Seal the flat lid of an aluminium electronics box against hosing (IP65).

The seal lies in a rebate round the box's inner edge, 3 mm wide and 2 mm deep once the lid rests on the metal rim. The rebate's inner edge is a 230 × 72 mm rectangle with 6 mm corner radii. Measured from the box's centre, it swings inward round two lid screws at (37, ±36.25), on a 6.5 mm radius about each. The rebate is open toward the inside of the box.

Six M3 screws hold the lid, all outside the rebate, with up to 158 mm between neighbours. The lid is thin, so the seal must not push hard. It should survive several openings. One per box, 150 a year.

With long gaps between screws, a stiff seal would bow the lid and leak at mid-span. A soft closed-cell EPDM foam closes under little force and does not soak up water.

The sheet is 3 mm thick and is squeezed to the rebate's 2 mm, a third of its height. That takes up an uneven lid without crushing the cells flat. The lid stops on the metal rim, so the squeeze does not depend on the fitter.

The ring is one piece, with no joint to leak. It is 2.9 mm wide, 0.1 mm less than the rebate, so it drops in without being caught under the lid. It follows the two bends round the side screws, which keeps their holes on the wet side.

Laser cutting from sheet needs no die, and at 150 a year a die would save little.

The part in CadQuery (millimetres):

```python
"""Gasket."""

import math
import cadquery as cq


class Case:
    def __init__(self, length, width, corner, screws):
        self.length = length
        self.width = width
        self.corner = corner
        self.screws = screws


BOX_WALL = 4
BOX_END = 10
BOX_INSIDE_R = 6
GASKET_W = 3
GASKET_T = 3
LID_EDGE = 3.75
BOSS_R = 6.5
CONTROL_BOX = Case(250, 80, 8, (28, 37))  # screws: off the middle on the end walls, and along the side walls


def room_outline(case, more=0):
    """The room in a box, drawn more into its walls; it passes inside the bosses of the lid's screws."""
    x = case.length / 2 - BOX_END + more
    y = case.width / 2 - BOX_WALL + more
    r = BOX_INSIDE_R + more
    boss_r = BOSS_R - more
    screw_x, screw_y = case.screws[1], case.width / 2 - LID_EDGE

    # from the middle of a boss to the middle of the rounding beside it
    dy = screw_y - (y - r)
    dx = math.sqrt((boss_r + r) ** 2 - dy**2)
    # from the middle of a boss to where the rounding meets it
    tx = dx * boss_r / (boss_r + r)
    ty = dy * boss_r / (boss_r + r)

    return (
        cq.Workplane("XY")
        .moveTo(-x, -y + r)
        .lineTo(-x, y - r)
        .tangentArcPoint((-x + r, y), relative=False)
        .lineTo(screw_x - dx, y)
        .tangentArcPoint((screw_x - tx, screw_y - ty), relative=False)
        .tangentArcPoint((screw_x + tx, screw_y - ty), relative=False)
        .tangentArcPoint((screw_x + dx, y), relative=False)
        .lineTo(x - r, y)
        .tangentArcPoint((x, y - r), relative=False)
        .lineTo(x, -y + r)
        .tangentArcPoint((x - r, -y), relative=False)
        .lineTo(screw_x + dx, -y)
        .tangentArcPoint((screw_x + tx, -screw_y + ty), relative=False)
        .tangentArcPoint((screw_x - tx, -screw_y + ty), relative=False)
        .tangentArcPoint((screw_x - dx, -y), relative=False)
        .lineTo(-x + r, -y)
        .tangentArcPoint((-x, -y + r), relative=False)
        .close()
    )


thickness = GASKET_T

result = (
    room_outline(CONTROL_BOX, GASKET_W - 0.1)
    .extrude(thickness)
    .cut(room_outline(CONTROL_BOX).extrude(thickness))
)
```
